This plate joins a hand-operated hold-down clamp to the customer's fixture. Positions are from a point on the centreline, level with the front pair of fixture screws; x runs rearwards.

- Screws: four M6 or 1/4 inch, at x = 0 and 25.4, 38 mm across. Other fixtures keep the 25.4 pitch but are 33 to 48 mm across; that pattern may sit elsewhere along x.
- Two upright walls, 2.5 mm thick with inner faces 13.6 mm apart, each have two tenons 7 mm wide, at x = -7.1 and 19.9.
- A 2.5 mm cross plate has one 7 mm tenon on the centreline, its middle at x = -10.9.
- Tenons are 2.5 mm long.
- Load: the work lifts the clamp with up to 3,560 N at x = -62.4.
- Room: 70 mm wide, 65 mm long.
- Oil, coolant and chips.
- 50,000 a year.

Two screw patterns and five tenons have to share one small plate. I keep the round holes where the fixtures have them and set the slots 12.7 mm ahead of them, half the pitch, which leaves 6.2 mm of steel between a hole and the next slot in x. Holes and slots are 6.5 mm wide, for either screw. The slots' centres run from 33 to 48 mm across, so the plate is 60 mm wide.

It ends 32.9 mm behind the front holes. Tipping about that edge, 3,560 N makes 339 N m, at most 5.2 kN on each front screw.

At this volume the plate is pierced and blanked from 2.5 mm 16MnCr5 strip. That steel can be welded to the uprights first and case-hardened afterwards. The mortises are 7.2 × 2.7 mm: 0.2 mm of play places the uprights closely enough for laser welding. Outer corners are rounded, and the rear narrows to 45 mm.

CAD program (OpenSCAD, mm):

```openscad
// Base plate. Here x = 0 is its front edge, 20.1 mm ahead of the front round holes, from which the brief measures; z = 0 is the underside.

$fn = 96;

STRIP = 2.5;
ARM_GAP = 8.2;
SIDE_PLAY = 0.2;
ARM_HALF = ARM_GAP / 2 + STRIP;
INNER = ARM_HALF + SIDE_PLAY;
BASE_L = 53;
BASE_W = 60;
// corners: x, y, radius
BASE = [
    [0, -BASE_W / 2, 4],
    [35.5, -BASE_W / 2, 8],
    [BASE_L, -22.5, 3],
    [BASE_L, 22.5, 3],
    [35.5, BASE_W / 2, 8],
    [0, BASE_W / 2, 4]
];
MOUNT_D = 6.5;
MOUNT_PITCH = 25.4;
MOUNT_ACROSS = 38;
SLOT_ACROSS = [33, 48];
FIRST_SLOT = 7.4;
SLOT_X = [FIRST_SLOT, FIRST_SLOT + MOUNT_PITCH];
HOLE_X = [for (x = SLOT_X) x + MOUNT_PITCH / 2];
// the tenons place the plates for welding
TENON_W = 7;
TENON_PITCH = 27;
SLOT_PLAY = 0.2;
TENON_X = [for (side = [-1, 1]) (BASE_L + side * TENON_PITCH) / 2];
MORTISE = [TENON_W + SLOT_PLAY, STRIP + SLOT_PLAY];
MORTISES = [for (x = TENON_X, side = [-1, 1]) [x, side * (INNER + STRIP / 2)]];
FRONT_X = 8;
FRONT_FOOT = [FRONT_X + STRIP / 2, 0];
eps = 0.01;

function xy(corner) = [corner[0], corner[1]];
function unit(v) = v / norm(v);

// centre of the arc that rounds corner p, between its neighbours a and b
function arc_centre(a, p, b, r) =
    let (u = unit(a - p), v = unit(b - p))
    p + (u + v) * r / abs(cross(u, v));

// convex outline with a radius at each corner
module outline(corners) {
    n = len(corners);
    hull()
        for (i = [0 : n - 1])
            translate(arc_centre(xy(corners[(i + n - 1) % n]), xy(corners[i]),
                                 xy(corners[(i + 1) % n]), corners[i][2]))
                circle(r = corners[i][2]);
}

module mount_holes() {
    for (x = HOLE_X, side = [-1, 1])
        translate([x, side * MOUNT_ACROSS / 2])
            circle(d = MOUNT_D);
}

module mount_slots() {
    for (x = SLOT_X, side = [-1, 1])
        hull()
            for (across = SLOT_ACROSS)
                translate([x, side * across / 2])
                    circle(d = MOUNT_D);
}

module mortises() {
    for (p = MORTISES)
        translate(p)
            square(MORTISE, center = true);
    translate(FRONT_FOOT)
        rotate(90)
            square(MORTISE, center = true);
}

difference() {
    linear_extrude(height = STRIP)
        outline(BASE);
    translate([0, 0, -eps])
        linear_extrude(height = STRIP + 2 * eps) {
            mount_holes();
            mount_slots();
            mortises();
        }
}
```
